Job: turn the rotation of an ankle drive into the push of a rod. A humanoid has four such cranks, so we need 400 a year.

Datum: the drive's axis, at its output face.
- Output: 16 mm pilot bore, four M4 threads on a 31 mm circle, and two 4 mm dowels on the same circle that stand out 3.5 mm.
- Rod end: a ball 10 mm wide with a 6 mm bore. Its middle is 55 mm from the axis and 15 mm in front of the output face. An M6 screw comes through it from outside.

The drive gives 80 N m at its peak. When the ankle only pitches, the crank swings 58° one way and 42° the other from square to the rod, and at 58° the rod's force reaches 2.75 kN. The ankle also rolls 20° each way, which swings one crank further: to about 70° at 45° of pitch. The load reverses with every step. The same piece must fit left and right legs.

The rod pulls 15 mm in front of the output face, so the crank is bent out of its plane as well as turned. At 58° the pull along the arm is 2,750 × sin 58° = 2.3 kN, 12 mm off the middle of a 6 mm plate. Beside the eye, where the arm is 18 mm wide, bending and pull together make about 280 MPa, and the force across the arm adds about 100 MPa of shear by twist. Together they come to about 330 MPa.

The steeper angles that roll adds decide the material. At 70° the full 80 N m pulls with 4.0 kN along the arm and makes about 480 MPa, or 510 MPa with the twist. That passes the yield of 7075-T6, about 500 MPa. So the crank is of alloy steel 42CrMo4, quenched and tempered, which yields at about 750 MPa and bears the full torque to 70° as a passing peak. At every step that would tire the steel, which endures about 400 MPa each way, but walking puts only about 0.6 kN in the rod and makes about 70 MPa. The crank weighs 110 g, where aluminium would weigh 39 g, and it is blackened and oiled against rust. At 70° the rod carries 4.3 kN, so we ask its designer for rod ends that bear that.

Full pitch and full roll together are out of reach. With 20° of roll the crank comes into line with the rod at about 54° of pitch, where the drive can neither turn the foot nor feel the pull along the arm. So before the crank goes into a leg, the controller must hold each crank within 70°, which leaves 10° of roll at 58° of pitch. The model below draws only the crank and still lacks this limit.

The arm is flat and tapers from a 22 mm radius round the hub to 7 mm at the eye. A boss 11 mm in diameter and 4 mm high brings the ball to its plane, and gives the M6 thread 10 mm of length.

On the back a 2 mm pilot only leads the crank on. The two dowels place it and carry the torque, and four M4 screws in sunk seats clamp it. The piece is symmetric about its arm, so one version fits both legs. It is milled from both sides.

CAD program (build123d, mm):

```python
"""Ankle crank, of steel 42CrMo4, quenched and tempered. The drive's output face is z = 0; the drive lies toward +z, the crank and its rod toward -z."""

import math
from dataclasses import dataclass
from build123d import *

CUT = Mode.SUBTRACT
X = Vector(1, 0, 0)
Y = Vector(0, 1, 0)
Z = Vector(0, 0, 1)
WAY = {"x": X, "y": Y, "z": Z}
SHEET = {"x": Plane.YZ, "y": Plane.XZ, "z": Plane.XY}  # a sketch across x is in (y, z), across y in (x, z)
FAR = 2000


def polar(r, angle, centre=(0, 0)):
    return (centre[0] + r * math.cos(math.radians(angle)), centre[1] + r * math.sin(math.radians(angle)))


def circle_of(d, angles, centre=(0, 0)):
    return [polar(d / 2, a, centre) for a in angles]


def evenly(count, start=0):
    return [start + 360 * k / count for k in range(count)]


def closed(corners):
    """A face from corners, each a list of one point or of the three points of an arc."""
    edges = []
    for this, following in zip(corners, corners[1:] + corners[:1]):
        if len(this) == 3:
            edges.append(Edge.make_three_point_arc(*this))
        if (following[0] - this[-1]).length > 1e-5:
            edges.append(Edge.make_line(this[-1], following[0]))
    return Face(Wire(edges))


def outline(*points):
    """A polygon through (u, v) or (u, v, corner radius)."""
    spots, corners = [Vector(p[0], p[1]) for p in points], []
    for k, p in enumerate(points):
        here = spots[k]
        a, b = (spots[k - 1] - here).normalized(), (spots[(k + 1) % len(spots)] - here).normalized()
        if len(p) == 2 or not p[2]:
            corners.append([here])
            continue
        half = math.acos(a.dot(b)) / 2
        leg, rise = p[2] / math.tan(half), p[2] / math.sin(half) - p[2]
        corners.append([here + a * leg, here + (a + b).normalized() * rise, here + b * leg])
    return closed(corners)


def belt(*wheels):
    """The outline round circles (u, v, r), anticlockwise; a negative radius is a hollow, zero a corner."""
    normals, corners = [], []
    for a, b in zip(wheels, wheels[1:] + wheels[:1]):
        normals.append(math.degrees(math.atan2(b[1] - a[1], b[0] - a[0]) - math.acos((a[2] - b[2]) / math.dist(a[:2], b[:2]))))
    for k, (u, v, r) in enumerate(wheels):
        start, turn = normals[k - 1], (normals[k] - normals[k - 1]) % 360 - 360 * (r < 0)
        corners.append([Vector(*polar(r, start + turn * f, (u, v))) for f in ((0, 0.5, 1) if r else (0,))])
    return closed(corners)


def disc(d, u=0, v=0):
    return Face(Wire.make_circle(d / 2, Plane((u, v, 0))))


def pad(sketch, axis, a, b, mode=Mode.ADD):
    """Extrudes sketches along an axis from a to b."""
    faces = [(SHEET[axis] * s).translate(WAY[axis] * a) for s in (sketch if isinstance(sketch, list) else [sketch])]
    extrude(faces, amount=b - a, dir=WAY[axis], mode=mode)


def pocket(sketch, axis, a=-FAR, b=FAR):
    pad(sketch, axis, a, b, CUT)


def holes(spots, d, axis, a=-FAR, b=FAR):
    pocket([disc(d, *p) for p in spots], axis, a, b)


def spun(*profile):
    """A solid about z from (diameter, z) or (diameter, z, corner radius)."""
    return Solid.revolve(Plane.XZ * outline(*[(p[0] / 2, *p[1:]) for p in profile]), 360, Axis.Z)


def broken(profile):
    """The profile with a chamfer at each corner that is given as (diameter, z, size)."""
    points = []
    for k, p in enumerate(profile):
        here = Vector(p[0] / 2, p[1])
        if len(p) == 2:
            points.append(p)
            continue
        for other in (profile[k - 1], profile[(k + 1) % len(profile)]):
            end = here + (Vector(other[0] / 2, other[1]) - here).normalized() * p[2]
            points.append((2 * end.X, end.Y))
    return points


CLEAR = {1.6: 1.8, 2: 2.2, 2.5: 2.9, 3: 3.4, 4: 4.5, 5: 5.5, 6: 6.6, 8: 8.4}
SPOT = {1.6: 3.3, 2: 4.2, 2.5: 4.9, 3: 6.1, 4: 7.6, 5: 9.2, 6: 10.7, 8: 14}  # counterbores
KEY_PLAY = 0.03


@dataclass(frozen=True)
class Drive:
    code: str
    od: float  # over the gear housing
    barrel: float  # over the motor housing, the pilot for its bracket
    mount: tuple  # screw, count
    output: tuple  # screw, count, bolt circle, pilot bore
    key: tuple  # the two dowels that key reducer, hub and link: diameter, length
    bearing: tuple  # crossed roller: bore, outside, width, grams
    gear: tuple  # kind, ratio, pitch diameter, length, grams
    motor: tuple  # outside, stack, length over the windings, stator bore, rotor bore, N m, grams
    shaft: tuple  # outside, bore, its rear bearing's outside
    rating: tuple  # rated N m (motor x ratio x 0.85 cycloidal, x 0.7 strain wave), peak N m, degrees a second
    board: str
    brake: float = 0  # width
    holds: float = 0  # the brake's N m

    pcd = property(lambda s: (s.od + s.barrel) / 2)
    mount_spots = property(lambda s: circle_of(s.pcd, evenly(s.mount[1], 180 / s.mount[1])))
    output_spots = property(lambda s: circle_of(s.output[2], evenly(s.output[1], 180 / s.output[1])))
    key_spots = property(lambda s: circle_of(s.output[2], (0, 180)))
    key_out = property(lambda s: (s.key[1] - s.hub_z) / 2)
    case_key_spots = property(lambda s: circle_of(s.pcd, [90] * (s in (C, S))))  # a dowel keys reducer, case and bracket where the screws' friction has no margin
    tie = property(lambda s: {2: 1.6, 3: 2.5}.get(s.mount[0], 3))  # the two screws that keep the stack together
    tie_spots = property(lambda s: circle_of(s.pcd, (0, 180)))
    cap_spots = property(lambda s: circle_of(BOARDS[s.board][1], evenly(3, 90)))
    rollers = property(lambda s: (s.bearing[0] + s.bearing[1]) / 2)
    sleeve = property(lambda s: s.shaft[1] - 0.8)
    tight = property(lambda s: min(s.shaft[0] / 300, 0.06))  # interference in the H6 bores of reducer and brake; they go on with retaining compound
    nose = property(lambda s: s.sleeve - 0.44)  # the sleeve's end, which carries the output encoder's ring and runs in the board's bush
    way = property(lambda s: min(s.sleeve - 1.6, 13.5))  # for the cable
    link_bore = property(lambda s: s.output[3] - (7 if s.output[3] > 10 else 2.6))
    hub_z = property(lambda s: LIP + s.bearing[2])
    gear_z = property(lambda s: s.hub_z + s.gear[3])
    flange_z = property(lambda s: s.gear_z - RING_FLANGE)
    seat = property(lambda s: s.gear_z + {2: 5, 3: 6}.get(s.mount[0], 7))  # the shoulder that the bracket bears on
    stack_z = property(lambda s: s.gear_z + 5 + (s.motor[2] - s.motor[1]) / 2)
    wall_z = property(lambda s: s.gear_z + 6 + s.motor[2] + s.brake)
    board_z = property(lambda s: s.wall_z + REAR_WALL)
    length = property(lambda s: s.board_z + CAP_HEIGHT)
    boss = property(lambda s: 7 if s.gear[0] == "cycloidal" else 6 if s.gear[3] > 12 else 4.5)  # the tapped plate of the reducer's output
    wave = property(lambda s: s.gear[0] == "strain wave")
    front = property(lambda s: (s.shaft[0], s.shaft[2], BALL_WIDTH) if s.wave else INPUT_BEARINGS[s.shaft[0]])  # the rotor's front bearing; a cycloidal set has a second one in its carrier
    front_z = property(lambda s: s.gear_z + 2)
    rear_z = property(lambda s: s.wall_z - BALL_FLANGE)
    cam_z = property(lambda s: s.hub_z + s.boss + 2)  # the eccentric's collar
    tip_z = property(lambda s: s.flange_z + 0.2 if s.wave else s.cam_z - s.front[2])  # of the rotor's shaft
    web_z = property(lambda s: s.stack_z + s.motor[1] - 9 if s.front[2] > 5 else s.stack_z - 1)  # the rotor's seat; it stands back from a wide front bearing
    spring_bore = property(lambda s: (s.front[0] + s.front[1]) / 2 + 0.5)
    lead_spots = property(lambda s: circle_of(BOARDS[s.board][3], LEAD_ANGLES[s.board]))
    heat_spots = property(lambda s: thin_pins(s.board, "thermistor"))
    brake_spots = property(lambda s: thin_pins(s.board, "brake") * (s.board != "small"))  # the larger boards have these pads, with a brake or without


PILOT_PLAY = 0.08
LIP = 3
RING_FLANGE = 5
REAR_WALL = 7.6
CAP_HEIGHT = 7.4
BALL_WIDTH = 4
BALL_FLANGE = 0.8
INPUT_BEARINGS = {20: (20, 32, 7), 15: (15, 24, 5)}
BOARDS = {"small": (38.6, 33, 8, 33), "middle": (51.6, 45, 13, 45), "large": (87, 78, 17, 78)}  # outside, screw circle, bore, circle of the motor leads
LEAD_ANGLES = {"small": (17, 30, 43), "middle": (19, 30, 41), "large": (20, 30, 40)}
THIN_PIN_TURN = {"thermistor": 115, "brake": 146}
C = Drive("C", 78, 64, (3, 4), (4, 4, 31, 16), (4, 20), (40, 65, 10, 160), ("cycloidal", 53, 58, 18, 280), (60, 18, 26, 43, 33, 0.9, 250), (15, 12, 21), (40, 80, 450), "middle")
S = Drive("S", 78, 64, (3, 4), (4, 4, 31, 16), (4, 20), (40, 65, 10, 160), ("strain wave", 100, 51, 14, 170), (60, 10, 18, 43, 33, 0.5, 160), (15, 12, 21), (34, 82, 230), "middle", 7, 0.6)


def thin_pins(size, what):
    return circle_of(BOARDS[size][3], [a + THIN_PIN_TURN[what] for a in LEAD_ANGLES[size][:2]])


def on_sheet(spots, place, axis):
    """Spots round a drive at place, as they lie in a sketch across that axis."""
    return [tuple(SHEET[axis].to_local_coords((place * Pos(*p, 0)).position))[:2] for p in spots]


def across(place):
    """The axis along which a drive lies, where its output face is, which way its body extends, and its middle in a sketch."""
    way = (place * Pos(0, 0, 1)).position - place.position
    axis = max(WAY, key=lambda k: abs(WAY[k].dot(way)))
    return axis, place.position.dot(WAY[axis]), round(way.dot(WAY[axis])), on_sheet([(0, 0)], place, axis)[0]


def output_face(s, place, thickness, grip=None):
    """Features of a link that bears on a drive's output: pilot, cable bore, holes for screws and dowels."""
    axis, face, way, middle = across(place)
    add(place * spun(*broken([(0, 0), (s.output[3] - PILOT_PLAY, 0), (s.output[3] - PILOT_PLAY, 2, 0.4), (0, 2)])))
    span = sorted((face + 2 * way, face - thickness * way))
    holes([middle], s.link_bore, axis, *span)
    holes(on_sheet(s.output_spots, place, axis), CLEAR[s.output[0]], axis, *span)
    holes(on_sheet(s.key_spots, place, axis), s.key[0] + KEY_PLAY, axis, *sorted((face, face - max(thickness, s.key_out + 2) * way)))
    if grip:
        holes(on_sheet(s.output_spots, place, axis), SPOT[s.output[0]], axis, *sorted((face - grip * way, face - thickness * way)))


SHIN_WEB = 6
CRANK = 55
ROD_X = 55
ROD_BALL = 10

with BuildPart() as crank:
    pad(belt((0, 0, 22), (CRANK, 0, 7)), "z", -6, 0)
    pad(disc(11, CRANK, 0), "z", SHIN_WEB / 2 + C.seat - ROD_X + ROD_BALL / 2, -6)
    output_face(C, Location(), 6, 2.5)
    holes([(CRANK, 0)], 6, "z")

result = crank.part
```
